At the end of an elbow joint's range, a moving bolt head must be caught softly by a fixed one. Both heads are 16 mm across and 10 high, and both lie 64 mm from the joint's axis; the moving one can come from either side. About 20 mm remains between them when the cushion should be met, and it must take 31 J within 12 mm. The fixed head stands on the floor of an arc groove between radii 47.7 and 80.3 mm. The moving head runs 1.5 mm above that floor. With it swings a cover, 7 mm above the floor, whose straight end is square to the bolt's radius and 76 mm from the axis, with its lower edge rounded to 3 mm. Needed: 300 a year, for a dry room, with oil traces possible.

A block of rubber on each side of the fixed head would do, and one piece round the head gives both. It is cut on a steel-rule die from 8 mm NBR strip of 90 Shore A, which bears oil. A die is cheap and the shape is flat.

Its 15.2 mm hole is stretched over the 16 mm head, so it needs no other fixing, and the groove keeps it from turning. At 8 mm thick it overlaps the moving head by 6.5 mm in height.

The inner edge follows a 48 mm radius. The outer edge reaches 78 mm at the middle, which gives 30 mm of width. Towards the ends it falls back to about 73, because there the cover swings past lower than the rubber's top. After 12 mm of the cushion's travel the cover's end stands 22° from the sleeve's middle, and at the height of the rubber's top its rounded edge is at 76.8 mm. The rubber's edge, an arc of 40 mm radius, reaches 38 cos 22° + 40 = 75.2 mm there, which leaves 1.6 mm for it to swell when squeezed. An edge at 80 mm in the middle would fill the groove, but it would reach 77.1 mm there, 0.3 mm too far even if the rubber didn't swell. Those 2 mm cost about 9% of the rubber for the 31 J. The test, on pieces cut by water jet before the die is made, must also show that the squeezed rubber doesn't swell against the cover. The ends are radial, 26° to each side, so the head meets them squarely. Their corners are rounded to 2 mm. The 31 J in 12 mm, with about 8 kN at the end, is an estimate for an edge at 80 mm. With 9% less rubber, this narrower one takes only about 28 J in 12 mm, which misses the need by 3 J. For the full 31 J it gives way by about 12.4 mm. This is to be tested too, and whether the joint can spare the 0.4 mm, of the 20 mm between the heads, must be settled before the die is made.

The part in FreeCAD (millimetres):

```python
"""Stop sleeve. Stretched over the head of the stop bolt in its middle"""

import math
import FreeCAD as App
import Part
from FreeCAD import Vector


ELBOW_STOP_R = 64
SLEEVE_R, SLEEVE_ANGLE, SLEEVE_CORNER, SLEEVE_BORE, SLEEVE_T = (48, 78), 26, 2, 15.2, 8
SLEEVE_INNER_ARC, SLEEVE_OUTER_ARC = (SLEEVE_R[0], 22), (40, 30)  # radius and half angle; the outer edge falls back where the lower cover swings past


def sleeve_outline():
    """The stop sleeve's corners, each with its radius: an arc about the elbow's axis and a tighter one outside run out straight into radial ends"""
    def side(apex, r, arc):
        centre, slant = apex - r, math.cos(math.radians(arc))
        end = (r + centre * slant) / math.cos(math.radians(SLEEVE_ANGLE - arc))
        x, y = end * math.cos(math.radians(SLEEVE_ANGLE)), end * math.sin(math.radians(SLEEVE_ANGLE))
        return [(x, -y, SLEEVE_CORNER), (centre + r / slant, 0, r), (x, y, SLEEVE_CORNER)]
    return side(SLEEVE_R[1], *SLEEVE_OUTER_ARC) + side(SLEEVE_R[0], *SLEEVE_INNER_ARC)[::-1]


def rounded_face(corners):
    """A flat face from corners (x, y, radius), each rounded by its radius."""
    points = [Vector(x, y, 0) for x, y, _ in corners]
    arcs = []
    for k, (_, _, r) in enumerate(corners):
        p = points[k]
        u = (points[k - 1] - p).normalize()
        v = (points[(k + 1) % len(points)] - p).normalize()
        half = u.getAngle(v) / 2
        reach = r / math.tan(half)
        middle = p + (u + v).normalize() * (r / math.sin(half) - r)
        arcs.append((p + u * reach, middle, p + v * reach))
    edges = []
    for k, (start, middle, end) in enumerate(arcs):
        edges.append(Part.Arc(start, middle, end).toShape())
        edges.append(Part.LineSegment(end, arcs[(k + 1) % len(arcs)][0]).toShape())
    return Part.Face(Part.Wire(edges))


sleeve = rounded_face(sleeve_outline()).extrude(Vector(0, 0, SLEEVE_T))
sleeve = sleeve.cut(Part.makeCylinder(SLEEVE_BORE / 2, SLEEVE_T, Vector(ELBOW_STOP_R, 0, 0)))

result = sleeve
Part.show(result)
```
